Needed: 20,000 a year of a part that holds a small fan under its seat in a servo drive and guards its blades. Heights count up from the fan's lower face, distances from its axis.

- Fan: 40 mm square, 15 thick, 22 g, bore 38, four 3.4 mm holes on a 32 mm square. It draws air from below.
- Seat: an aluminium plate lying on the fan, 3.4 thick and 50 wide at its root, which is 23 from the axis. Its top and both flanks lean in by 1° away from the root. Four pegs under it, 3 long, enter the fan's holes from above and keep the fan from sliding.
- The drive's floor, slotted for air, is 6 below the fan; a side wall stands 25 from the axis, opposite the root. Both belong to a shell that goes on after the fan and comes off before it.
- Fitted and removed from below without tools.
- Warm air, mains parts nearby.

With only 6 mm under the fan, the guard is a plate 2 mm thick, which leaves 4 mm for air to enter. It has the fan's 38 mm opening, crossed by two bars, a ring and a middle disc; the gaps between them are 4 mm wide, too narrow for a finger. Four tapered pegs, 3.1 mm at the root, locate it in the fan's holes.

Two hooks, 16 mm wide and 1.5 mm thick, reach up past the seat and catch on its top at 18.2 mm, less than 0.1 mm above the seat's thickest point there. To pass the seat each bends by about 0.8 mm, a strain of 1.5 × 1.5 × 0.82 / 18.2² = 0.6%, which PC-ABS takes repeatedly.

A window in the plate under each hook lets the mould's steel reach the catch from below, so that the tool needs no slides. For that steel to come out again, the hook's inner face below the catch leans 0.5° toward the axis as it rises, from 25.22 mm at the plate to 25.06 mm at the catch, and the window's outer edge lies at 25.22 mm too. A face that leaned away from the axis, as the draft of a plain upright would have it, would run from 24.9 mm at the plate to 25.06 mm at the catch and trap the steel by 0.16 mm.

CAD program (CadQuery, mm):

```python
"""Fan case."""

import cadquery as cq

CORE_DRAFT = 3
MOULD_DRAFT = 0.5
WALL = 2
FAN = 40
FAN_H = 15
FAN_HOLES = 32
FAN_BORE = 38
SEAT_T = 3.4
SEAT_W = 50
HOOK_W = 16


def at_x(x):
    """Workplane with y across and z up; positive depths run toward +x."""
    return cq.Workplane("YZ", origin=(x, 0, 0))


HOOK_IN = SEAT_W / 2 - 0.1  # the seat narrows toward the hooks by its draft
HOOK_Z = FAN_H + SEAT_T - 0.2
HOOK_FOOT = HOOK_IN + 0.32  # inner face at the plate, and the window's outer edge

case = (
    cq.Workplane("XY")
    .rect(FAN + 2, SEAT_W + 3.8)
    .extrude(-WALL)
    .edges("|Z")
    .fillet(3)
    .cut(cq.Workplane("XY").circle(FAN_BORE / 2).extrude(-WALL))
)

# guard ring and middle disc
case = case.union(cq.Workplane("XY").circle(15).circle(13).extrude(-WALL))
case = case.union(cq.Workplane("XY").circle(9).extrude(-WALL))
for turn in (45, 135):
    bar = cq.Workplane("XY").rect(FAN, WALL).extrude(-WALL)
    case = case.union(bar.rotate((0, 0, 0), (0, 0, 1), turn))

# windows under the hooks
windows = (
    cq.Workplane("XY")
    .pushPoints([(0, HOOK_FOOT - 1), (0, 1 - HOOK_FOOT)])
    .rect(HOOK_W, 2)
    .extrude(-WALL)
)
case = case.cut(windows)

pins = (
    cq.Workplane("XY")
    .rarray(FAN_HOLES, FAN_HOLES, 2, 2)
    .circle(3.1 / 2)
    .extrude(2.5, taper=CORE_DRAFT)
)
case = case.union(pins)

hook = (
    cq.Workplane("XY", origin=(0, HOOK_IN + 0.9, 0))
    .rect(HOOK_W, 1.8)
    .extrude(HOOK_Z + 2.5, taper=MOULD_DRAFT)
)
# Below the catch the inner face leans in by 0.5 degrees, so that the steel draws out through the window
hook = hook.cut(
    at_x(-1 - HOOK_W / 2)
    .polyline([
        (HOOK_IN - 1, 0),
        (HOOK_FOOT, 0),
        (HOOK_FOOT - 0.18, HOOK_Z + 2.5),
        (HOOK_IN - 1, HOOK_Z + 2.5),
    ])
    .close()
    .extrude(HOOK_W + 2)
)
hook = hook.union(
    at_x(1 - HOOK_W / 2)
    .polyline([
        (HOOK_IN + 0.5, HOOK_Z),
        (HOOK_IN - 1, HOOK_Z),
        (HOOK_IN - 1, HOOK_Z + 0.6),
        (HOOK_IN + 0.5, HOOK_Z + 2.5),
    ])
    .close()
    .extrude(HOOK_W - 2)
)

result = case.union(hook).union(hook.mirror("XZ"))
```
